This plate carries the mast of a small water-driven arm and turns it. Datum: the turning axis, x along the arm's line, y across.

- It turns on a fixed M3 post.
- Below it is a thrust ring, 42 mm across. Above it are two mast feet that reach 21.9 mm from the axis.
- Two mast tabs, 9 mm along x and 3 mm thick, pass through at y = ±10.25. Two 2.3 mm screws pass at y = ±17.
- A syringe turns it 25° each way through an upright plastic strap of 1.8 × 0.8 mm that doesn't turn. The strap moves on a straight line 34.5 mm from the axis, on the −y side.
- At mid-swing that line is turned 7° anticlockwise from x, and the strap stands 5 mm toward −x from the line's nearest point to the axis.
- Force along the line: up to 7.5 N.
- 20,000 a year.

The strap runs straight while the plate turns, so its distance along any arm of the plate changes. I cut the arm in one piece with the disc and give it a slot, which saves a separate crank and its joint. Laser-cut 3 mm plywood does it in one pass.

The disc is 46 mm across, enough to cover ring and feet. The arm's centreline lies 5 mm beside the axis and is turned by the same 7°, so it is square to the push at mid-swing. The slot's end centres are at 33.5 and 40.4 mm; at 25° one way the strap stands at 40.4. Turned by 25°, the strap is 1.97 mm wide, so the slot is 2.1.

The arm is 7 mm wide. At the disc's edge 8.3 N acts about 18 mm out: 150 N·mm on 24.5 mm³ is 6 MPa. The root has 2 mm fillets. The post runs in 3.2 mm, and the screws pass freely through 2.5 mm.

CAD program (OpenSCAD, mm):

```openscad
// Turntable.

$fn = 96;

PLY = 3;
TAB = 9;
SLOT_PLAY = 0.1;  // both ways round a tab that a screw or a second plate holds
SLOT_W = PLY + SLOT_PLAY;
SLOT_L = TAB + SLOT_PLAY;
CLEAR_D = 2.5;
SLEW = -7;
SLEW_RANGE = [-25, 25];  // this plate's swing in degrees from its middle
PIVOT_HOLE = 3.2;
DISC_D = 46;
CRANK_W = 7;
FOOT_SCREW_Y = 17;
SIDE_PLAY = 0.5;
CRADLE_IN = 5.25;
LINK_IN = CRADLE_IN + PLY + SIDE_PLAY;  // mast and stick
MAST_TAB_Y = LINK_IN + PLY / 2;
BRIDGE_Y = -39.5;
// the strap's place along its line at mid-swing, and how far that line lies inside the syringe's axis
EYE_X = -5;
EYE_INSET = 5;
EYE_Y = BRIDGE_Y + EYE_INSET;
// the slot's ends; it lies square to the barrel in the middle of the slew's range
CRANK_IN = -EYE_Y - 1;
CRANK_OUT = (EYE_X * sin(SLEW_RANGE[0]) - EYE_Y) / cos(SLEW_RANGE[0]);
CORNER_R = 2;
TIE_SLOT = 2.1;

// slot along the crank, between two distances from the pivot
module crank_slot(from, to, width) {
    rotate(-SLEW)
        translate([EYE_X, 0])
            hull()
                for (d = [from, to])
                    translate([0, -d])
                        circle(d = width);
}

module plan() {
    difference() {
        // rounds the inner corners where the crank meets the disc
        offset(r = -CORNER_R)
            offset(delta = CORNER_R)
                union() {
                    circle(d = DISC_D);
                    crank_slot(0, CRANK_OUT, CRANK_W);
                }
        circle(d = PIVOT_HOLE);
        crank_slot(CRANK_IN, CRANK_OUT, TIE_SLOT);
        for (side = [-1, 1]) {
            translate([0, side * MAST_TAB_Y])
                square([SLOT_L, SLOT_W], center = true);
            translate([0, side * FOOT_SCREW_Y])
                circle(d = CLEAR_D);
        }
    }
}

linear_extrude(height = PLY)
    plan();
```
